- Shows a robot's state all round its tool head, lit from inside by a lamp strip 77.2 mm across.
- Sits in a 5 mm gap between two aluminium bodies, 88 mm across, and should end flush with them.
- Each body has a pilot 79.7 mm across, standing 0.7 mm into the gap from below and 1 mm from above.
- An O-ring of 80 mm bore and 1 mm cord lies round each pilot, and must be squeezed to 0.8 mm.
- Screws further in hold the bodies together; the ring carries no clamping load but the O-rings' push.
- Light should look even, without bright dots.
- Wash-down to IP66, at 0 to 40 °C.
- 400 a year.

Even light asks for a diffusing plastic, so I turn the ring from opal acrylic tube. At 400 a year a lathe needs no mould for so plain a shape.

Acrylic grows and shrinks more than aluminium, and it cracks if it is clamped. The ring is therefore 4.7 mm high in its 5 mm gap and floats between the O-rings. Its 80 mm bore is 0.3 mm wider than the pilots. Cooling from 20 to 0 °C closes that by about 47 × 10⁻⁶ × 80 × 20 = 0.08 mm, so it never grips.

Pilots of 0.7 and 1 mm, though, hardly centre the ring. Its bore starts 0.8 mm above the lower body, so the lower pilot, 0.7 mm high, ends 0.1 mm short of it. The upper one reaches in by 0.2 mm, or by only 0.05 mm when the ring sinks through its 0.15 mm of float, and that is all chamfer. The ring can then stand over 0.3 mm out of flush. I therefore ask the lower body's designer for a pilot 1.3 mm high, no thicker than now, so that it clears the lamp strip. It reaches 0.5 mm into the bore, or 0.35 mm when the ring rises through its float, and holds the ring within 0.15 mm of centre. It shades the lowest 0.5 mm of the bore, but all round alike. The ring below is drawn for that pilot.

Each face has a rebate at its inner edge for an O-ring. The inner part is 3.4 mm high, which leaves each cord 0.8 mm when the ring is centred, a squeeze of 20%. The outer part is 88 mm across, like the bodies, and hides the O-rings. Small chamfers break the edges.

The part in build123d (millimetres):

```python
"""Light ring. z = 0 lies 14 mm above the gap between the two bodies."""

import math
from functools import cache
from build123d import *

THIN_CORD_DEPTH = 0.8
THIN_CORD_WIDTH = 1.4
HEAD_R = 44
LIGHT_TOP = -14
LIGHT_BOTTOM = -19
LIGHT_BORE_R = 40
LIGHT_PLAY = 0.15


def chamfered(points):
    """Outline points (r, z); a third number breaks that corner by so much."""
    out = []
    for k, p in enumerate(points):
        if len(p) == 2:
            out.append(p)
            continue
        for q in (points[k - 1], points[(k + 1) % len(points)]):
            share = p[2] / math.dist(p[:2], q[:2])
            out.append((p[0] + (q[0] - p[0]) * share, p[1] + (q[1] - p[1]) * share))
    return out


def turn(points, on=Plane.XY, mode=Mode.ADD):
    """Revolves an outline (r, z) about the z axis of a plane."""
    with BuildSketch(Plane(on.origin, x_dir=on.x_dir, z_dir=-on.y_dir)) as outline:
        with BuildLine():
            Polyline(*chamfered(points), close=True)
        make_face()
    revolve(outline.sketch, Axis(on.origin, on.z_dir), mode=mode)


def light_ring_outline():
    """A rebate for an O-ring in each face."""
    rebate, bottom, top = LIGHT_BORE_R - LIGHT_PLAY + THIN_CORD_WIDTH, LIGHT_BOTTOM + LIGHT_PLAY, LIGHT_TOP - LIGHT_PLAY
    low, high = LIGHT_BOTTOM + THIN_CORD_DEPTH, LIGHT_TOP - THIN_CORD_DEPTH
    return [(rebate, bottom, 0.1), (HEAD_R, bottom, 0.2), (HEAD_R, top, 0.2), (rebate, top, 0.1), (rebate, high), (LIGHT_BORE_R, high, 0.1), (LIGHT_BORE_R, low, 0.1), (rebate, low)]


@cache
def make_light_ring():
    with BuildPart() as part:
        turn(light_ring_outline())
    return part.part


result = make_light_ring()
```
